- Keeps the 13 balls of a clutch release bearing evenly apart. It carries no thrust.
- Datum: the plane of the ball centres. Balls: 6 mm, on a 49 mm pitch circle.
- It goes on from one side, after the balls have been filled in and spread, and must hold itself on them.
- Space between the rings: 45.8 to 52.2 mm diameter. Seals close it 4.7 mm either side of the datum.
- Speed: about 3,500 rpm when the inner ring turns at 8,000 rpm.
- Grease lubrication, -40 to 120 °C.
- 300,000 a year, as cheap as the function allows.

Going on from one side means a crown: a closed back with claws that snap over the balls. PA6-GF30 springs enough for that, stands the heat, and comes finished from an injection mould.

The pockets are 6.15 mm spheres, so a ball has 0.075 mm all round. The claws end 1.15 mm past the ball centres, where the pocket has narrowed to 2 × √(3.075² − 1.15²) = 5.7 mm. Each ball therefore snaps past 0.3 mm.

Gaps 3.8 mm wide part the claws of neighbouring pockets and let them bend. In the mould, ribs fill these gaps and draw back first; then the claws can spring off the pocket cores.

The wall is 2.4 mm thick, which leaves 0.4 mm to each ring's shoulders. The back is 1 mm thick behind the balls and ends 4.1 mm from the datum, 0.6 mm short of the seal.

CAD program (CadQuery, mm):

```python
"""Cage. A crown whose claws snap over the balls from above. The plane of the ball centres lies at z = 10."""

import math

import cadquery as cq

BALLS = 13
PITCH_D = 49
BALL_Z = 10
CAGE_WALL, CAGE_BACK, POCKET_D = 2.4, 1, 6.15
CLAW_REACH, CLAW_GAP, CLAW_ROOT = 1.15, 3.8, 2.8  # reach and root: from the balls' plane
DRAFT = 0.6

tips, back = BALL_Z - CLAW_REACH, BALL_Z + POCKET_D / 2 + CAGE_BACK

gap_h = CLAW_REACH + CLAW_ROOT
gap_top = CLAW_GAP / 2 - gap_h * math.tan(math.radians(2 * DRAFT))
gap = (
    cq.Workplane("YZ", origin=(PITCH_D / 2, 0, tips))
    .polyline([(-CLAW_GAP / 2, 0), (CLAW_GAP / 2, 0), (gap_top, gap_h), (-gap_top, gap_h)])
    .close()
    .extrude(CAGE_WALL, both=True)
    .edges("|X and >Z")
    .fillet(CAGE_BACK)
)

pocket = (
    cq.Workplane("XY")
    .sphere(POCKET_D / 2)
    .rotate((0, 0, 0), (0, 1, 0), 90)
    .translate((PITCH_D / 2, 0, BALL_Z))
)

mid, half_back = PITCH_D / 2, CAGE_WALL / 2
half_tips = half_back - (back - tips) * math.tan(math.radians(DRAFT))
cage = (
    cq.Workplane("XZ")
    .polyline([(mid - half_tips, tips), (mid + half_tips, tips), (mid + half_back, back), (mid - half_back, back)])
    .close()
    .revolve(360, (0, 0, 0), (0, 1, 0))
)
for i in range(BALLS):  # pockets
    cage = cage.cut(pocket.rotate((0, 0, 0), (0, 0, 1), i * 360 / BALLS))
for i in range(BALLS):  # gaps that let the claws spring
    cage = cage.cut(gap.rotate((0, 0, 0), (0, 0, 1), (i + 0.5) * 360 / BALLS))

result = cage
```
